Under the steel deck of a site robot, a small pinion turns a large steering gear in the open, just above a wheel. Grit and fingers must be kept out.

Heights are measured down from the deck's underside; the datum in plan is the steering axis.
- Gear: 102 mm tip radius, 34 to 54 mm down.
- Pinion: 22 mm tip radius, 120 mm from the axis, with its end screw reaching 63 mm down.
- A turning disc of 104 mm radius lies under the gear, 54 to 67 mm down.
- The tyre's top is 85 mm down.
- The gear and disc come up from below after the guard is fitted; the pinion comes down through the deck.
- The deck is 10 mm plate and can be drilled and tapped.
- No working load, only knocks and grease. 40 a year.

The guard carries no load, and 40 a year don't pay for a mould, so I print it in PA12, which stands grease and knocks.

One 3 mm wall wraps both gears like a belt. Its inside radius is 107 mm round the gear and 28 mm round the pinion, leaving 5 and 6 mm to the teeth.

The turning disc already covers the gear from below. So the guard's floor has a 214 mm opening there, which lets gear and disc pass at assembly and leaves a 3 mm gap round the disc. That gap stops fingers and stones but not sand, so as drawn the guard doesn't keep all grit out. A ring of soft rubber, 3 mm thick and from 94 to 109 mm in radius, must be glued under the disc's rim. It bends to pass the opening, then wipes the wall round the gear and fills the 3 mm between disc and floor at the pinion. Rubber wears, so the teeth still need wiping and fresh grease at each service. Only the pinion's pocket keeps a floor, 3 mm thick, 7 mm below the pinion's screw.

The guard is 73 mm deep and ends 12 mm above the tyre. Three lugs, 6 mm thick and flush with the top, take M5 screws from below. They stand outside the wall, on a 120 mm radius, where a key reaches them from below. Two more such lugs, straight across the axis from the two nearest the pinion, have no hole: they hold nothing and could be left off.

The part in FreeCAD (millimetres):

```python
"""Gear guard. z runs up the steering axis from the ground, so the deck's underside is at z = 335; the pinion lies toward +x."""

import math
import FreeCAD as App
import Part
from FreeCAD import Vector


def sin(degrees):
    return math.sin(math.radians(degrees))


def cos(degrees):
    return math.cos(math.radians(degrees))


def polar(radius, *angles):
    return [(radius * cos(a), radius * sin(a)) for a in angles]


CLEAR = {3: 3.4, 4: 4.5, 5: 5.5, 6: 6.6, 8: 9, 10: 11, 12: 13.5, 16: 17.5}  # ISO 273 medium
DECK_Z = 335
MODULE = 2
GEAR_TEETH = 100
PINION_TEETH = 20
PINION_AWAY = MODULE * (GEAR_TEETH + PINION_TEETH) / 2
DISC_R, GUARD_LOW, GUARD_WALL, GUARD_LUGS, GUARD_LUG_T = 104, 262, 3, polar(120, 70, 180, 290), 6  # gear guard


def outline(z, *turns):
    """An outline at height z, drawn counter-clockwise like a belt: (x, y, r) is a circle that it wraps."""
    turns = [(Vector(x, y, z), r) for x, y, r in turns]
    pairs = list(zip(turns, turns[1:] + turns[:1]))
    heads = [math.degrees(math.atan2((b - a).y, (b - a).x) + math.asin((p - q) / (b - a).Length)) for (a, p), (b, q) in pairs]

    def rim(centre, r, angle):
        return centre + Vector(sin(angle), -cos(angle), 0) * r

    edges = []
    for ((a, p), (b, q)), head, after in zip(pairs, heads, heads[1:] + heads[:1]):
        edges.append(Part.LineSegment(rim(a, p, head), rim(b, q, head)).toShape())
        edges.append(Part.Arc(*(rim(b, q, head + (after - head) % 360 * f) for f in (0, 0.5, 1))).toShape())
    return Part.Face(Part.Wire(edges))


def make_gear_guard():
    inside, pocket = DISC_R + 3, MODULE * (PINION_TEETH / 2 + 1) + 6
    body = outline(GUARD_LOW, (0, 0, inside + GUARD_WALL), (PINION_AWAY, 0, pocket + GUARD_WALL))
    part = body.extrude(Vector(0, 0, DECK_Z - GUARD_LOW))

    # each lug bar runs right across the guard, so it stands out on both sides
    lug_z = DECK_Z - GUARD_LUG_T
    bars = [outline(lug_z, (-x, -y, 8), (x, y, 8)).extrude(Vector(0, 0, GUARD_LUG_T)) for x, y in GUARD_LUGS]
    part = part.fuse(bars).removeSplitter()
    for x, y in GUARD_LUGS:
        part = part.cut(Part.makeCylinder(CLEAR[5] / 2, GUARD_LUG_T + 2, Vector(x, y, lug_z - 1)))

    cavity = outline(GUARD_LOW + GUARD_WALL, (0, 0, inside), (PINION_AWAY, 0, pocket))
    part = part.cut(cavity.extrude(Vector(0, 0, DECK_Z)))
    return part.cut(Part.makeCylinder(inside, GUARD_WALL, Vector(0, 0, GUARD_LOW)))


result = make_gear_guard()
Part.show(result)
```
